Skateboard wheels, 52 mm in diameter and 31 wide, carry ice stocks along a cart's bed. Each turns on an M8 screw that goes into a slotted aluminium profile, whose slot mouth is 8.2 mm wide. This part holds the wheel away from the profile. The wheel's mid-plane belongs 23 mm from the profile's face. Its two 608 bearings have a 10 mm spacer between them; each is 7 mm wide with an inner ring 12.5 mm outside, and sits 3.5 mm deep in the wheel. A stock set down on one edge can put 100 N on a wheel. We need 18 a year.

Half the spacer and one bearing take 12 of the 23 mm, so the part is 11 mm long. Its two ends have different jobs.

The end at the bearing may touch only the inner ring, or it would rub on the seal. It is 12 mm across, just under the ring's 12.5. The end at the profile has to bridge the 8.2 mm slot mouth and resist tipping: 100 N x 23 mm is 2.3 Nm. A 20 mm foot takes that as 230 N at its edge, which a tightened M8 screw easily holds. The foot is 3 mm thick and leaves 4.5 mm to the side of the wheel, which stands 7.5 mm off the profile.

The bore is 8.2 mm for the screw. I turn it from 6061 bar and part it off, with 0.5 mm chamfers on the foot and nose.

The part in CadQuery (millimetres):

```python
"""Roller standoff."""

import cadquery as cq

LEAD_IN = 0.5
STANDOFF_L = 11
STANDOFF_FOOT = (20, 3)
STANDOFF_NOSE = 12
STANDOFF_BORE = 8.2

result = (
    cq.Workplane("XY")
    .circle(STANDOFF_FOOT[0] / 2)
    .extrude(STANDOFF_FOOT[1])
    .faces(">Z")
    .chamfer(LEAD_IN)
    .union(cq.Workplane("XY").circle(STANDOFF_NOSE / 2).extrude(STANDOFF_L).faces(">Z").chamfer(LEAD_IN))
    .cut(cq.Workplane("XY").circle(STANDOFF_BORE / 2).extrude(STANDOFF_L))
)
```
